- Lid of a servo bay in the underside of a drone's wing. The servo hangs on it and comes out with it.
- Needed: 800 a year, four per aircraft, half in left wings and half in right.
- The bay's recess is at least 73.6 × 83.6 mm at the lid. In it lies a frame of 72 × 82 mm with a 54 × 60 mm opening and screw pilots at (±31, ±35) from the middle, which is the datum.
- Two posts carry the servo's lugs. Their 6 × 6 mm tenons stand at x −0.5, y ±24.
- The servo's arm moves in the plane x 19. Its shaft lies 10.2 mm above the lid, at y −10 in one wing and y +10 in the other.
- The arm is 32 mm long, up to 10 mm wide, and swings 20° each way from square to the pushrod. The rod is not parallel to the lid, so the arm's middle position leans 5 to 7° from square to the lid, away from the lid's middle.
- The arm is fitted after the servo. It goes down through the lid, tip first, at x 22.25 to 24.75, then slides 4.5 mm toward the servo onto its shaft; its hub stays above the lid.
- At stall the pushrod loads the arm's end with 62.5 N along y. The 60 g servo adds 11 N downward at 18 g.
- Wet grass; the lid lies nearly flush with the skin.

One flat lid should serve both wings, so everything in it is symmetrical about the x axis. Turned half round, it fits the other side. I laser-cut it from 2 mm plywood and paint it against wet grass.

The outline matches the frame, 72 × 82 mm with 4 mm corners, and drops into the recess with at least 0.8 mm all round. Four 2.4 mm holes take the screws into the frame.

The arm leaves through a slot 9 mm wide and 46 mm long. Where it passes the lid, the arm sweeps about 9 mm to each side of a shaft that may lie 10 mm off the middle either way. That needs about 38 mm; the rest allows for the lid's tilt against the rod.

Two square windows of 6.3 mm take the posts' tenons with 0.3 mm of play for glue. The rod's force thus enters the lid through wood on wood.

The part in FreeCAD (millimetres):

```python
"""Servo holder. The lid of a servo bay; the servo hangs on it between two posts."""

import FreeCAD as App
import Part
from FreeCAD import Vector

SLOT_PLAY = 0.3
SERVO_FLANGE = -14
SERVO_HOLES = (48, 10)
HOLDER = (72, 82)
HOLDER_X = -19
HOLDER_SCREWS = (62, 70)
HOLDER_PLATE = 2
SERVO_POST, SERVO_TENON = (9, 20, 6), 6
POST_X = SERVO_FLANGE - 2.5 - HOLDER_X - SERVO_POST[2]


def patch(us, vs, r=0):
    """A rectangle between two values on each axis, as thick as the plate."""
    size = max(us) - min(us), max(vs) - min(vs)
    box = Part.makeBox(*size, HOLDER_PLATE, Vector(min(us), min(vs), 0))
    if r:
        box = box.makeFillet(r, [e for e in box.Edges if e.BoundBox.ZLength > HOLDER_PLATE / 2])
    return box


def holes(d, *centres):
    return [Part.makeCylinder(d / 2, HOLDER_PLATE, Vector(x, y, 0)) for x, y in centres]


def about(middle, size):
    return middle - size / 2, middle + size / 2


def corners(size, x=0, y=0):
    return [(u, v) for u in about(x, size[0]) for v in about(y, size[1])]


holder = patch(about(0, HOLDER[0]), about(0, HOLDER[1]), 4)
cuts = [patch((-HOLDER_X - 2.5, -HOLDER_X + 6.5), about(0, 46), 2.5)]
cuts += holes(2.4, *corners(HOLDER_SCREWS))
for y in about(0, SERVO_HOLES[0]):
    cuts.append(patch(about(POST_X + SERVO_POST[2] / 2, SERVO_POST[2] + SLOT_PLAY), about(y, SERVO_TENON + SLOT_PLAY)))
holder = holder.cut(cuts)

result = holder
Part.show(result)
```
